A palm-sized toy quadcopter carries its battery cell under its frame. This part holds the cell there and closes the belly. Datum: ground under the centre, z up, y to the rear, mm.

- Cell: 17 x 22.5 x 7, centred at y = 0.8, top at z = 9.7, under a soft pad. It may swell and warms in use.
- Frame: a ring with its underside at z = 9.2, 17.6 x 23.7 inside and 20 x 26.1 outside, centred at y = 0.95. Four bosses, 2.9 across and cored for 1.4 mm screws, end at z = 7.1 at (±5.8, -13.8) and (±5.8, 15.6).
- Four arm covers, 4.1 wide, run out at 45 degrees from radius 14.5. Their undersides are at z = 8.1 and fall at 22 degrees beyond radius 15.5. Their inner ends must be kept from dropping.
- Load: if the aircraft hits a wall at 1 m/s and stops within 1 mm, the 4.5 g cell pushes sideways with 2.3 N.
- Stay clear of the ground. 100,000 a year.

The cell sets the shape: an open box, 17.5 x 23.6 mm inside at the floor, which leaves 0.25 mm a side across the cell. The floor is 1.2 mm thick and starts at z = 1.5, so the cell's top comes to 9.7. The walls are about 1 mm and rise to the frame's ring at 9.2.

At 100,000 a year it is moulded in ABS, with draft on the walls so that it leaves a plain two-plate mould. Four tabs, 1.2 mm thick and 3.9 mm wide, lie against the ends of the bosses, with 1.6 mm holes for the screws.

At each corner a shelf 3.4 mm wide reaches out to radius 16.5. It laps the inner 2 mm of an arm cover, and its top follows the cover's underside, flat and then falling. So the screws that hold the tray also shut the covers. The cell's 2.3 N is light work for a 1 mm wall. Four slots, 11 x 2 mm, open the floor.

The part in FreeCAD (millimetres):

```python
"""Tray."""

import math
import FreeCAD as App
import Part
from FreeCAD import Vector

DRAFT = 1
MOTOR_PITCH = 46
ARM_R = MOTOR_PITCH / math.sqrt(2)
POD_Z = 4
BODY_Z, BODY_TOP = 9.2, 12.3
KNEE_R, ANKLE_R = 15.5, 28.5  # the arm falls between these two
ARM_ROWS = [(10.5, 2.05, 12.3), (13, 2.05, 12.3), (15.5, 2.05, 12.15), (18, 2.05, 11.35), (20.5, 2.05, 10.4), (23, 2.05, 9.4),
            (25, 2.1, 8.7), (26.8, 2.3, 8.5), (28.4, 2.7, 9.5), (29.9, 2.9, 12.4)]  # radius, half width, top
BAY_W, BAY_FRONT, BAY_REAR, BAY_CORNER = 17.6, -10.9, 12.8, 1.2  # room for the cell
BAY_L, BAY_Y = BAY_REAR - BAY_FRONT, (BAY_REAR + BAY_FRONT) / 2
SCREW_HOLE_D = 1.6
TRAY_SCREWS = [(x, y) for x in (-5.8, 5.8) for y in (-13.8, 15.6)]
TRAY_Z = 1.5
TRAY_FLOOR = 1.2
TRAY_WALL = 1
TAB_TOP = 7.1
TAB_W, TAB_Z = 3.9, TAB_TOP - 1.2
TRAY_SLOT, TRAY_SLOT_PITCH = (11, 2), 5
LIPO_Z = TRAY_Z + TRAY_FLOOR
RISE_R = 11.5
COVER_T = 1.1
SHELF_R, SHELF_W, SHELF_Z = 16.5, 3.4, 6.8  # the tray's shelves under the covers

UP = Vector(0, 0, 1)


def ramp(points, x):
    """The height at x of a line of straight pieces."""
    for (x0, z0), (x1, z1) in zip(points, points[1:]):
        if x <= x1:
            return z0 + (z1 - z0) * (x - x0) / (x1 - x0)
    return points[-1][1]


def outline(arcs):
    """A closed wire of arcs, in order, with straight lines between them."""
    edges = []
    for arc, following in zip(arcs, arcs[1:] + arcs[:1]):
        edges += [arc, Part.makeLine(arc.Vertexes[-1].Point, following.Vertexes[0].Point)]
    return Part.Wire(edges)


def rounded_rectangle(w, l, r, z):
    x, y = w / 2 - r, l / 2 - r
    return outline([Part.makeCircle(r, Vector(cx, cy, z), UP, start, start + 90)
                    for cx, cy, start in ((x, y, 0), (-x, y, 90), (-x, -y, 180), (x, -y, 270))])


def slot(pitch, width, z, height):
    """A slot along x, with pitch between the centres of its ends."""
    wire = outline([Part.makeCircle(width / 2, Vector(pitch / 2, 0, z), UP, -90, 90),
                    Part.makeCircle(width / 2, Vector(-pitch / 2, 0, z), UP, 90, 270)])
    return Part.Face(wire).extrude(Vector(0, 0, height))


def block(w, l, z0, z1, r, draft=DRAFT):
    """A rib or pocket, w by l at z1 and wider by the draft toward z0."""
    more = abs(z1 - z0) * math.tan(math.radians(draft))
    wires = [rounded_rectangle(w + 2 * grow, l + 2 * grow, r + grow, z) for z, grow in ((z0, more), (z1, 0))]
    return Part.makeLoft(wires, True, True)


def slab(points, width):
    """A side profile, extruded evenly to both sides."""
    profile = [Vector(x, -width / 2, z) for x, z in points]
    return Part.Face(Part.makePolygon(profile + profile[:1])).extrude(Vector(0, width, 0))


def corners(shape, radius=0):
    """Copies of the shape, moved out by the radius, on the four diagonals."""
    moved = shape.translated(Vector(radius, 0, 0))
    return [moved.rotated(Vector(0, 0, 0), UP, angle) for angle in (45, 135, 225, 315)]


ARM_UNDERSIDE = [(0, BODY_Z), (KNEE_R, BODY_Z), (ANKLE_R, POD_Z), (ARM_R + 8, POD_Z)]


def bay(grow, z0, z1, draft):
    """The room round the cell, or with grow the wall round it."""
    room = block(BAY_W + 2 * grow, BAY_L + 2 * grow, z0, z1, BAY_CORNER + grow, draft)
    return room.translated(Vector(0, BAY_Y, 0))


tray = bay(TRAY_WALL, TAB_TOP, TRAY_Z, DRAFT)
tray = tray.makeFillet(1.1, [e for e in tray.Edges if e.CenterOfMass.z < TRAY_Z + 0.01])
tray = tray.fuse(bay(TRAY_WALL + 0.05, TAB_TOP, BODY_Z, 0.7)).removeSplitter()

tabs = []
for x, y in TRAY_SCREWS:
    tab = slot(1.4, TAB_W, TAB_Z, TAB_TOP - TAB_Z).rotated(Vector(0, 0, 0), UP, 90)
    tab = tab.translated(Vector(x, y - math.copysign(0.7, y), 0))
    tabs.append(tab.cut(Part.makeCylinder(SCREW_HOLE_D / 2, TAB_TOP - TAB_Z + 2, Vector(x, y, TAB_Z - 1))))
tray = tray.multiFuse(tabs).removeSplitter()

# A shelf at each corner holds the inner end of an arm cover shut
shelf = block(4, SHELF_W, SHELF_Z, BODY_Z - 0.5, 0.6)
tray = tray.multiFuse(corners(shelf, SHELF_R - 2)).removeSplitter()

tray = tray.cut(bay(-0.05, BODY_Z + 1, LIPO_Z, 0.6))

for i in range(4):
    opening = slot(TRAY_SLOT[0] - TRAY_SLOT[1], TRAY_SLOT[1], TRAY_Z, TRAY_FLOOR)
    tray = tray.cut(opening.translated(Vector(0, BAY_Y + (i - 1.5) * TRAY_SLOT_PITCH, 0)))

seat = [(r, ramp(ARM_UNDERSIDE, r) - COVER_T) for r in (RISE_R - 1, KNEE_R, SHELF_R + 2)]
arm = slab([*seat, (SHELF_R + 2, BODY_TOP), (RISE_R - 1, BODY_TOP)], 2 * ARM_ROWS[0][1] + 0.3)
for cutter in corners(arm):
    tray = tray.cut(cutter)

result = tray.removeSplitter()
Part.show(result)
```
